The passenger's armrest needs a soft top. It will sit on a flat steel plate, 30 mm wide and 284 mm long, with rounded corners. Taking the armrest's pivot as datum, the plate runs from 14 to 298 mm ahead of it, and its top is 122 mm above.

The passenger leans an elbow and forearm on it, up to about 300 N at the front end, and may knock it with a hip or hand while climbing in. No steel edge should be within reach of the arm. The vehicle has no roof or doors, so the pad sits in sun and rain and must not soak up water. Only one seat has an armrest: 20 a year.

An open seat rules out plain foam under cloth, which would hold water. Integral-skin foam is poured in a mould and forms its own closed, tough surface, so there is no cover to sew.

The pad is 324 mm long and 52 mm wide. It overhangs the plate by 20 mm at each end and 11 mm at each side, which keeps the steel's edges away from arm and hip. It is 32 mm thick.

The front corners have a 22 mm radius, since that end meets people climbing in; the rear ones have 16 mm. A 12 mm round runs along the top edge. The sides lean in by 3°, so the pad lifts out of a simple one-piece cavity. A flat, vented lid is clamped over it while the foam rises: the pressure gives the underside a closed skin too, and the lid leaves it flat for the adhesive.

The part in CadQuery (millimetres):

```python
"""Arm pad."""

import cadquery as cq

ARM_RISE = 114
ARM_PAD = (-318, 6, 52, 32)
ARM_PLATE_T = 8


def arm_pad_body():
    front, back, width, height = ARM_PAD
    side, front_r, back_r = width / 2, 22, 16
    return (
        cq.Workplane("XY", origin=(0, 0, ARM_RISE + ARM_PLATE_T))
        .moveTo(-side + front_r, front)
        .lineTo(side - front_r, front)
        .tangentArcPoint((side, front + front_r), relative=False)
        .lineTo(side, back - back_r)
        .tangentArcPoint((side - back_r, back), relative=False)
        .lineTo(-side + back_r, back)
        .tangentArcPoint((-side, back - back_r), relative=False)
        .lineTo(-side, front + front_r)
        .tangentArcPoint((-side + front_r, front), relative=False)
        .close()
        .extrude(height, taper=3)
        .faces(">Z")
        .edges()
        .fillet(12)
    )


result = arm_pad_body()
```
